A small servo needs a lid for its electronics end, 20,000 times a year. With z = 0 at its underside, the lid meets the drafted case above it (30.0 x 10.8 mm at z = 18.1, 0.5 degrees) along a seam at z = 3.7 that rises to 7.2 at both ends, between x = ±9.2 and ±10.75. The motor's can, 10.0 mm in diameter with flats 8.0 mm apart across the lid, is centred at x = -8.25 and reaches down into the lid to z = 3.0. The lid supports a 0.8 mm board whose underside is at z = 2.0 and whose solder tails reach down to z = 1.5, while pegs from above pass the board's edges at x = -2.9 and 4.5; it also lets out a soft cable sleeve with a neck 4.4 mm wide and 2.7 mm high, centred at z = 6.0 on the +x end, and a flange 4.4 mm square and 0.7 mm thick behind the wall, and takes the heads (2.0 x 0.5 mm) of four 1.4 mm screws at x = ±13.35, y = ±3.7, which must not stand out below.

The lid is moulded in PBT-GF30 like the case it closes, so both move alike with heat and damp. It parts along the stepped seam, and its sloped flanks have 0.04 mm of play.

Walls and floor are 0.8 mm, which leaves 0.7 mm under the solder tails. The room's round ends clear the motor's can by 0.07 mm at its lower end. Four ledges end at z = 1.9, 0.1 mm below the board, so that the lid closes on its seam and not on the board. They stand 1.2 mm along from the pegs' centres, out of their way.

The screws run through solid corners. Their heads seat at z = 0.75 in 2.15 mm counterbores and end at z = 0.25; the underside there lies at 0.2. Toward these corners the floor's inner face rises to z = 1.2.

The sleeve's notch is open at the top and 2.4 mm high once the case above closes it, which squeezes the neck by 0.3 mm. The sleeve enters from above as the lid closes, with the lead already soldered.

CAD program (FreeCAD, mm):

```python
"""Bottom cover."""

import math
import FreeCAD as App
import Part
from FreeCAD import Vector

CASE_L, CASE_W, CASE_H = 30.0, 10.8, 29.0
CORNER_R = 0.9
WALL = 0.8
DRAFT = 0.5
FLANK_GAP = 0.04  # play at the seams' sloped flanks
FOOT_X, FOOT_H = 12.8, 0.2  # the underside stands on a shallow middle pad
SKIRT_Z, LOW_SEAM_Z = 3.7, 7.2  # lower seam: along the sides, and at the ends
SKIRT_X, LOW_SEAM_X = 9.2, 10.75
DECK_Z = 18.1
NICK_X, NICK_L, NICK_H, NICK_DEPTH = -2.6, 2.2, 0.15, 0.3  # a nick in the cover's rim, on one side
OUTPUT_X = 8.1
MODULE = 0.3
SMALL_PINION = MOTOR_PINION = 8
WHEELS = {1: 26, 2: 27, 3: 26, 4: 27}  # the gears' tooth counts serve here only to place the motor's axis, MOTOR_X
PINIONS = {1: SMALL_PINION, 2: 9, 3: SMALL_PINION, 4: 12}
OUTPUT_GEAR = 28


def centres(pinion, wheel):
    return MODULE * (pinion + wheel) / 2


def lean(height):
    """How far a drafted wall moves over this height."""
    return height * math.tan(math.radians(DRAFT))


PIN_B_X = OUTPUT_X - centres(PINIONS[4], OUTPUT_GEAR)
PIN_A_X = PIN_B_X - centres(PINIONS[3], WHEELS[4])
MOTOR_X = PIN_A_X - centres(MOTOR_PINION, WHEELS[1])
ROOM_R, CHANNEL_W, ROOM_FILLET = 5.05, 2.8, 0.25  # both ends of the room follow the motor's can; a channel thins each end wall
RIB_XS = (-2.9, 4.5)
RIB_T = 0.8
LEDGE_SHIFT, LEDGE_Y = 1.2, 3.4  # the cover's ledges stand beside the pegs
FLOOR_X, END_FLOOR_Z = 11.2, 1.2  # the floor is thicker over the screw heads
SCREW_X, SCREW_Y, SCREW_SEAT_Z = 13.35, 3.7, 0.75
SCREW_HOLE_D = 1.5
COUNTERBORE_D = 2.15
BOARD_Z = 2.0
BOARD_PLAY = 0.1
LEAD_Z = 6.0
NOTCH_W = 4.4
NOTCH_H = 2.4
NOTCH_R = 0.3
END_FACE_X = CASE_L / 2 - lean(DECK_Z - LEAD_Z)  # the end wall where the lead leaves
CORNERS = [(sx * SCREW_X, sy * SCREW_Y) for sx in (-1, 1) for sy in (-1, 1)]


def block(length, width, height, x, y, z):
    """A box centred on x and y, standing on z."""
    return Part.makeBox(length, width, height, Vector(x - length / 2, y - width / 2, z))


def rounded_rectangle(length, width, radius, z):
    x, y = length / 2 - radius, width / 2 - radius
    arcs = [
        Part.makeCircle(radius, Vector(cx, cy, z), Vector(0, 0, 1), angle, angle + 90)
        for cx, cy, angle in ((x, y, 0), (-x, y, 90), (-x, -y, 180), (x, -y, 270))
    ]
    edges = []
    for arc, following in zip(arcs, arcs[1:] + arcs[:1]):
        edges += [arc, Part.makeLine(arc.Vertexes[-1].Point, following.Vertexes[0].Point)]
    return Part.Wire(edges)


def drafted_block(length, width, mouth_z, end_z, x=0.0):
    """A rectangular block that narrows from its mouth down to its end."""
    sections = []
    for z in (end_z, mouth_z):
        dx = length / 2 - lean(mouth_z - z)
        dy = width / 2 - lean(mouth_z - z)
        points = [Vector(x - dx, -dy, z), Vector(x + dx, -dy, z), Vector(x + dx, dy, z), Vector(x - dx, dy, z)]
        sections.append(Part.makePolygon(points + points[:1]))
    return Part.makeLoft(sections, True, True)


def lower_skin():
    """The outside of the lid and the case above it, drafted down from z = 18.1."""
    inset = lean(DECK_Z)
    bottom = rounded_rectangle(CASE_L - 2 * inset, CASE_W - 2 * inset, CORNER_R - inset, 0)
    top = rounded_rectangle(CASE_L, CASE_W, CORNER_R, DECK_Z)
    return Part.makeLoft([bottom, top], True, True)


def under_low_seam(gap=0.0):
    """All that lies below the stepped lower seam."""
    half = [(SKIRT_X + gap, SKIRT_Z), (LOW_SEAM_X + gap, LOW_SEAM_Z), (2 * CASE_L, LOW_SEAM_Z), (2 * CASE_L, -CASE_H)]
    outline = [(-x, z) for x, z in half] + half[::-1]
    points = [Vector(x, -CASE_L, z) for x, z in outline]
    return Part.Face(Part.makePolygon(points + points[:1])).extrude(Vector(0, 2 * CASE_L, 0))


def room(mouth_z, end_z, half_width, half_length, lead_channel_w=CHANNEL_W):
    """The hollow of a case part, drafted from its mouth."""
    depth = mouth_z - end_z
    ends = [
        Part.makeCone(ROOM_R, ROOM_R + lean(depth), depth, Vector(x, 0, end_z))
        for x in (MOTOR_X, -MOTOR_X)
    ]
    # a little wider than the room, whose sides are trimmed next
    middle = block(2 * abs(MOTOR_X), 2 * half_width + 0.2, depth, 0, 0, end_z)
    hollow = middle.multiFuse(ends)
    hollow = hollow.common(drafted_block(CASE_L, 2 * half_width, mouth_z, end_z)).removeSplitter()
    for side, width in ((-1, CHANNEL_W), (1, lead_channel_w)):
        channel = drafted_block(half_length, width, mouth_z, end_z, side * half_length / 2)
        hollow = hollow.fuse(channel).removeSplitter()
    # all edges but those of the mouth
    edges = [e for e in hollow.Edges if e.CenterOfMass.z < mouth_z - 0.01]
    return hollow.makeFillet(ROOM_FILLET, edges)


def neck_notch():
    """The notch for the sleeve's neck in the cover's end wall."""
    notch = Part.makeBox(CASE_L, NOTCH_W, CASE_H, Vector(CASE_L / 2 - 3, -NOTCH_W / 2, LEAD_Z - NOTCH_H / 2))
    return notch.makeFillet(NOTCH_R, [e for e in notch.Edges if e.BoundBox.XLength > 1])


cover = lower_skin().common(under_low_seam(FLANK_GAP))
for side in (-1, 1):
    foot_l = CASE_L - FOOT_X
    cover = cover.cut(block(foot_l, CASE_L, FOOT_H, side * (FOOT_X + foot_l / 2), 0, 0))
cover = cover.cut(neck_notch())
cover = cover.cut(block(NICK_L, 2 * NICK_DEPTH, 2 * NICK_H, NICK_X, -CASE_W / 2, SKIRT_Z - NICK_H))

# room, with a ledge for the board beside each peg
hollow = room(LOW_SEAM_Z, WALL, CASE_W / 2 - lean(DECK_Z - LOW_SEAM_Z) - WALL, END_FACE_X - WALL, NOTCH_W + 0.1)
for side in (-1, 1):
    floor_l = CASE_L / 2 - FLOOR_X
    hollow = hollow.cut(block(floor_l, CASE_W, END_FLOOR_Z, side * (FLOOR_X + floor_l / 2), 0, 0))
    for x in RIB_XS:
        hollow = hollow.cut(block(RIB_T + 0.2, 2, BOARD_Z, x + LEDGE_SHIFT, side * (LEDGE_Y + 1), -BOARD_PLAY))
cover = cover.cut(hollow)

# counterbored holes for the case screws
for x, y in CORNERS:
    cover = cover.cut(Part.makeCone(SCREW_HOLE_D / 2, SCREW_HOLE_D / 2 + lean(DECK_Z), DECK_Z, Vector(x, y, 0)))
    cover = cover.cut(Part.makeCylinder(COUNTERBORE_D / 2, SCREW_SEAT_Z, Vector(x, y, 0)))

result = cover.removeSplitter()
Part.show(result)
```
